- If a robot's swing runs past its end, at up to 113°/s with full load at full reach, this part is sacrificed: it gives way, absorbs the blow and is then replaced.
- Energy: 6.1 kJ along its axis, once.
- Force: as steady as possible, and no more than about 150 kN, to spare the castings.
- Fixed end: a flat iron block 45 mm thick, tapped M16 right through.
- Struck end: a plug with a polyurethane buffer. The plug will be turned to fit this part; behind it an 18 mm boss reaches 13 mm inward.
- Normal touches of the buffer must leave no mark on this part.
- Room: 90 mm long from the block, 45 mm across.
- Quantity: 800 a year, plus spares.

Energy is force times travel, so 6.1 kJ at 130 kN needs 47 mm. A tube that folds up like a concertina gives a fairly steady force over that distance, and soft S235 folds without cracking.

The tube is 40 mm outside with a 4 mm wall, which is π × 36 × 4 = 452 mm² of steel. 130 kN puts 288 MPa on it, about the flow stress of this steel. The exact force has to be proved by crushing samples. Light touches stay far below it.

At 82 mm the cup is about two diameters long, short enough to fold instead of tipping over. The 32 mm bore leaves room for the plug's boss, with 64 mm free below it.

The folds do not fit the room. Each half of a fold is about 1.35 × √(18 × 4) = 11 mm long, and some two thirds of that goes outward, so the folding cup swells from 40 to about 55 mm across, 10 mm more than the 45 mm there is. There the folds can catch on what stands beside them, and the force rises. A slimmer cup is no sure cure. At 32 mm outside with a 3.5 mm wall it folds to 44.7 mm across, but in S235 it gives only 90 kN, and the 49 mm that it can fold take 4.4 kJ of the 6.1. S355 would bring it to about 130 kN, but with 0.3 mm to spare across and 2 mm of travel, which is too little to rely on. Nor does a slower swing save the slimmer cup in S235: its 4.4 kJ would allow 113 × √(4.4 / 6.1) = 96°/s at full load and full reach, but with the same 0.3 mm to spare across and no travel at all.

So the lead engineer has to get the room widened to 60 mm before the cup is made: the base then has to be about 8 mm lower under the cup, and the reducer's lug that passes over it, with its zeroing notch, about 7 mm higher. The model below is the 40 mm cup, unfolded, which needs the wider room.

Floor and stud are turned from the same bar. The floor is 5 mm thick, and the M16 stud is 20 mm long, with a relief at its root so that the cup seats flat. A spent cup simply unscrews.

The part in CadQuery (millimetres):

```python
"""A1 crush cup."""

import cadquery as cq

CUP_D = 40
CUP_WALL = 4
CUP_FLOOR = 5
CUP_STUD = (16, 20)
CUP_L = {"A1": 82, "A2": 60}  # they fold by 47 and 32 mm, which takes 6.1 and 4.2 kJ; the buffer adds 0.4
CUP_BORE = CUP_D - 2 * CUP_WALL
CUP_FOOT = [
    (CUP_STUD[0] / 2 - 1.5, -CUP_STUD[1]),
    (CUP_STUD[0] / 2, 1.5 - CUP_STUD[1]),
    (CUP_STUD[0] / 2, -4),
    (CUP_STUD[0] / 2 - 1.5, -4),
    (CUP_STUD[0] / 2 - 1.5, 0),
    (CUP_D / 2, 0),
]
length = CUP_L["A1"]

result = (
    cq.Workplane("XZ")
    .polyline([
        (0, CUP_FOOT[0][1]),
        *CUP_FOOT,
        (CUP_D / 2, length),
        (CUP_BORE / 2, length),
        (CUP_BORE / 2, CUP_FLOOR),
        (0, CUP_FLOOR),
    ])
    .close()
    .revolve(360, (0, 0, 0), (0, 1, 0))
)
```
